The wedge-shaped tip of a silicone finger needs a hard core that the pulling cords and the steel spine both hold on to. Take the centre of the finger's root face as datum, z up. The wedge's gripping face is at x −13.2; its back slopes from x 13.2, z −75.7 to the tip at x −13.2, z −103.7. It is 60 mm deep along y, and a notch above ends at z −72.

Loops of 0.6 mm cord come down at x ±6.5, y 0. Each hangs on a steel pin 3 × 16 mm, put in from the back after moulding; the one at −6.5 pulls with 400 N. Two spine packs, 0.45 mm thick and 20 mm wide, lie at x 0, y ±15.5 and end at z −81. Each pushes down with 225 N on a 3 × 10 mm spring pin along x at z −78, and its outer leaves slide 0.4 mm. The silicone cures at 120 °C. Make 600 a year.

Slots, pockets and channels cross here from several directions, so the piece is sintered. PA12 bears the cure, and its rough skin holds the silicone.

The core is a smaller wedge inside the tip, 56 mm deep, from z −74 to about −98.7. That leaves 2 mm of soft cover on the gripping face.

Each cord pin has a pocket 4.6 × 16.4 mm, open to the back. The two pins lie at z −78 and −91.5, following the back's slope, so both pockets are equally deep. A pin seats upward against a rounded ceiling, with a throat 2 mm wide where the loop's legs part. It bears over 14 mm: 400 / (3 × 14) = 9.5 MPa.

The spine packs enter slots 0.75 mm wide that run on to z −81.4, so the outer leaves can slide. Holes of 2.97 mm grip the spring pins. Four 3 mm cross holes let the silicone run through and lock.

The part in CadQuery (millimetres):

```python
"""Tip anchor."""

import math
import cadquery as cq

DOWEL_PRESS = 0.03  # the spring pins' holes are so much under size
FINGER_W, FINGER_DEPTH, FINGER_L, TIP_R = 26.4, 60, 103.7, 0.4
RIBS, RIB_PITCH, RIB_R = 6, 11.8, 3
FIRST_NOTCH_Z = 1
CORD_X = 6.5
CHANNEL_D = 1.6
STOP_D = 3
STOP_Z = -78
STOP_POCKET = (4.6, 16.4)
THROAT = (2, 3)  # where a loop's legs part round their pin: wide, high
SPINE_W = 20
SPINE_Y = 15.5
SPINE_SLOT = 0.75
SPINE_PLAY = 0.2
LEAF_SLIP = 0.4  # a leaf of the same shim on each face of a strip keeps it from buckling; slotted at both pins, it can slide so far each way and bends on its own
SPINE_PIN_D = 3
SPINE_PIN_ZS = (4.2, -78)
SPINE_END = 3
ANCHOR_Z, ANCHOR_COVER = -74, 2  # the tip anchor is a wedge within the wedge
KEY_D = 3
KEY_YS = (-22, -11.5, 11.5, 22)
ANCHOR_KEY_Z = -87
CORD_XS = (-CORD_X, CORD_X)  # closing, opening


def notch_z(k):
    return FIRST_NOTCH_Z - k * RIB_PITCH


def rib_z(k):
    return notch_z(k) + RIB_PITCH / 2


def round_outline(circles):
    """A clockwise outline of arcs and their common tangents; (x, y, r), with r negative in a hollow."""
    normals = []
    for (x0, y0, r0), (x1, y1, r1) in zip(circles, circles[1:] + circles[:1]):
        normals.append(math.atan2(y1 - y0, x1 - x0) + math.acos((r0 - r1) / math.hypot(x1 - x0, y1 - y0)))
    on = lambda c, a: (c[0] + c[2] * math.cos(a), c[1] + c[2] * math.sin(a))
    outline = cq.Workplane("XZ").moveTo(*on(circles[0], normals[-1]))
    for k, circle in enumerate(circles):
        come, go = normals[k - 1], normals[k]
        sweep = -((come - go) % math.tau) if circle[2] > 0 else (go - come) % math.tau
        outline = outline.threePointArc(on(circle, come + sweep / 2), on(circle, go))
        if k < len(circles) - 1:
            outline = outline.lineTo(*on(circles[k + 1], go))
    return outline.close()


def back_slope():
    """Rise of the wedge's back for each millimetre outward."""
    run, rise = FINGER_W - RIB_R - TIP_R, rib_z(RIBS + 1) + FINGER_L - TIP_R
    return math.tan(math.atan2(rise, run) - math.asin((RIB_R - TIP_R) / math.hypot(run, rise)))


SPINE_YS = (-SPINE_Y, SPINE_Y)
SPINE_TOP, SPINE_FOOT = SPINE_PIN_ZS[0] + SPINE_END, SPINE_PIN_ZS[1] - SPINE_END
STOPS = [(x, 0, STOP_Z + (x - CORD_X) * back_slope()) for x in CORD_XS]


def spine_seats():
    """Slots for the strips and their leaves, and the holes for their pins, over the spine's whole length; only the lower end cuts the anchor."""
    top, foot = SPINE_TOP + LEAF_SLIP, SPINE_FOOT - LEAF_SLIP
    slots = (
        cq.Workplane("XY", origin=(0, 0, foot))
        .pushPoints([(0, y) for y in SPINE_YS])
        .rect(SPINE_SLOT, SPINE_W + 2 * SPINE_PLAY)
        .extrude(top - foot)
    )
    pins = (
        cq.Workplane("YZ")
        .pushPoints([(y, z) for z in SPINE_PIN_ZS for y in SPINE_YS])
        .circle((SPINE_PIN_D - DOWEL_PRESS) / 2)
        .extrude(FINGER_W / 2, both=True)
    )
    return slots.union(pins)


def cord_core(length):
    """What is drawn out of a moulded finger, about a stop's place: the rod of the cord's channel, and the plug that held the anchor and leaves the stop's pocket."""
    width, depth = STOP_POCKET
    channel = cq.Workplane("XY").circle(CHANNEL_D / 2).extrude(length)
    throat = (
        cq.Workplane("XZ")
        .polyline([(-width / 2, 0), (width / 2, 0), (width / 2, 0.8), (CHANNEL_D / 2 - 0.1, THROAT[1]), (0.1 - CHANNEL_D / 2, THROAT[1]), (-width / 2, 0.8)])
        .close()
        .extrude(THROAT[0] / 2, both=True)
    )
    stop = cq.Workplane("XZ").circle(STOP_D / 2).extrude(depth / 2, both=True)
    pocket = cq.Workplane("XY").rect(width, depth).extrude(-FINGER_W / 2)
    return channel.union(throat).union(stop).union(pocket)


def anchor_block():
    x, apex = ANCHOR_COVER - FINGER_W / 2, ANCHOR_COVER * (1 + math.sqrt(2)) - FINGER_L - TIP_R * math.sqrt(2)
    block = round_outline(
        [(x + 3.5, ANCHOR_Z - 1.5, 1.5), (-x - 2.3, ANCHOR_Z - 1.5, 1.5), (x + 0.5, apex + 1.2, 0.5), (x + 1.5, ANCHOR_Z - 4, 1.5)]
    ).extrude(FINGER_DEPTH / 2 - ANCHOR_COVER, both=True)
    keys = (
        cq.Workplane("YZ")
        .pushPoints([(y, ANCHOR_KEY_Z) for y in KEY_YS])
        .circle(KEY_D / 2)
        .extrude(FINGER_W / 2, both=True)
    )
    block = block.cut(keys)
    for stop in STOPS:
        block = block.cut(cord_core(-stop[2]).translate(stop))
        opening = (
            cq.Workplane("XY", origin=stop)
            .center(STOP_POCKET[0] / 2, 0)
            .rect(*STOP_POCKET)
            .extrude(-FINGER_W / 2)
        )
        block = block.cut(opening)  # each pocket is open to the back
    return block


result = anchor_block().cut(spine_seats())
```
